A vacuum switch has a ceramic tube with a metal flange at each end. We need the filler for these two joints as a loose piece that can be stacked between them.

The ceramic's end face is metallised and flat from 39.6 to 45.4 mm in diameter. One flange is nickel-plated Kovar, flat from 40.4 to 46.5 mm; the other is nickel-plated copper, flat from 40.3 to 47.5 mm. In the furnace, jig posts on a 46.5 mm circle hold the stack central. The tube is pumped out there through these two joints, so they must stay open until the filler melts. The finished joint should be about 0.1 mm thick and vacuum-tight, and no metal should run into the ceramic's bore, which is the insulation. The filler must melt before copper does, at 1,083 °C, and must not gas. With two in each switch, we use 120,000 a year.

Fine silver melts at 962 °C, about 120 °C below copper, and has a low vapour pressure. Silver and copper in contact melt already at 779 °C, so the flange's nickel must keep them apart. Foil 0.1 mm thick supplies the joint directly, so the ring is a flat washer, but for six small dimples.

The outside is 46.5 mm, so the jig posts centre it together with the Kovar flange. The bore is 40.5 mm. That lies just outside the point where both flanges become flat, so the foil does not ride up on their root radii. It also leaves a dry band 0.45 mm wide on the ceramic between the silver and the edge of the bore, as room for the metal to spread.

On the ceramic the silver covers a ring 2.45 mm wide. One ring shape serves both ends, and 120,000 a year of such thin washers are best blanked from strip.

Plain flat foil would lie close against ceramic and flange, and shut the tube before it is pumped out. So the ring has six dimples, 1 mm across and 0.3 mm high, evenly spaced on a 43 mm circle, where the ceramic and both flanges are flat. The blanking tool presses them as well. They hold the joint open by 0.3 mm until the silver melts, and then sink, which leaves the joint about 0.1 mm thick.

The model, in OpenSCAD:

```openscad
// Braze ring.

$fn = 180;

foil_t = 0.1;
foil_bore = 40.5;
cap_flange_d = 46.5;
dimples = 6;
dimple_d = 1;
dimple_top_d = 0.4;
dimple_h = 0.3;
dimple_circle_d = 43;
eps = 0.01;

// the dimples' outside, or from the underside their hollow
module dimple_cones(z) {
    for (i = [0 : dimples - 1])
        rotate([0, 0, i * 360 / dimples])
            translate([dimple_circle_d / 2, 0, z])
                cylinder(h = dimple_h, d1 = dimple_d, d2 = dimple_top_d);
}

// as it is stacked; the dimples sink flat once it melts
difference() {
    union() {
        cylinder(h = foil_t, d = cap_flange_d);
        dimple_cones(foil_t);
    }
    dimple_cones(-eps);
    translate([0, 0, -eps])
        cylinder(h = foil_t + 2 * eps, d = foil_bore);
}
```
